- Carries one end of a toy drum's steel axle in a moulded ABS plate.
- Datum: the plate's face on the drum's side, positive toward the ball wheel outside.
- The plate's hole is 9 mm across with one flat, 3.9 mm from its centre, and runs from 0 to 5.5 mm.
- The axle's journal is 5.7 mm, nickel-plated.
- The drum's hub, about 10 mm across, turns at -2.2 mm. The wheel's hub turns at 6.7 mm. Both move with the axle, need about 0.7 mm of free float each way, and should not rub on the plate.
- Load: up to 100 N across the axle when somebody leans on the drum's edge; otherwise a few newtons.
- No grease on the line, and no pressing or reaming.
- Two in each toy, 400,000 a year.

Dry running on plated steel, with no fitting work, points to moulded acetal. The bore is 6 mm, which gives the journal 0.3 mm of room, so that two bushes in separate plates needn't line up exactly. Over its 7.5 mm length, 100 N makes 100 / (5.7 x 7.5) = 2.3 MPa, which acetal bears easily.

The body is 8.9 mm across and slips into the plate's hole by hand. Its flat stops it turning with the axle. A 13 mm flange, 1.5 mm thick, lies on the drum's side and takes the drum's end thrust. The other end reaches 6 mm, 0.5 mm past the plate, but the bush can slide toward the drum, so this end can't hold the wheel off. The flange of the bush at the axle's other end does that: it stops the drum after 0.7 mm, when the wheel's hub is at 6.7 - 0.7 = 6 mm, still 0.5 mm clear of the plate.

The two hubs leave 8.9 mm between them and the bush fills 7.5 mm. They keep it in place, and the 1.4 mm left over is the float.

The model, in CadQuery:

```python
"""Bush."""

from math import radians, sqrt, tan
import cadquery as cq

WALL = 2
DRAFT = 1
PLATE_Z = 29
BUSH_END = 35
BUSH_BORE = 6
BUSH_D = 9
BUSH_FLANGE = 1.5


def post(d, root, tip):
    """A round boss from z = root to z = tip, d across at its tip."""
    root_r = d / 2 + abs(tip - root) * tan(radians(DRAFT))
    return (
        cq.Workplane("XZ")
        .polyline([(0, root), (root_r, root), (d / 2, tip), (0, tip)])
        .close()
        .revolve(360, (0, 0, 0), (0, 1, 0))
    )


def bush_key(more):
    """The bush's outside, with a flat against turning."""
    r = BUSH_D / 2 + more
    flat = BUSH_D / 2 - 0.6
    x = sqrt(r**2 - flat**2)
    return cq.Workplane("XY").moveTo(-x, flat).threePointArc((0, -r), (x, flat)).close()


result = (
    bush_key(-0.05)
    .extrude(BUSH_END - PLATE_Z)
    .union(post(BUSH_D + 2 * WALL, 0, -BUSH_FLANGE))
    .faces("<Z")
    .workplane(origin=(0, 0, 0))
    .hole(BUSH_BORE)
)
```
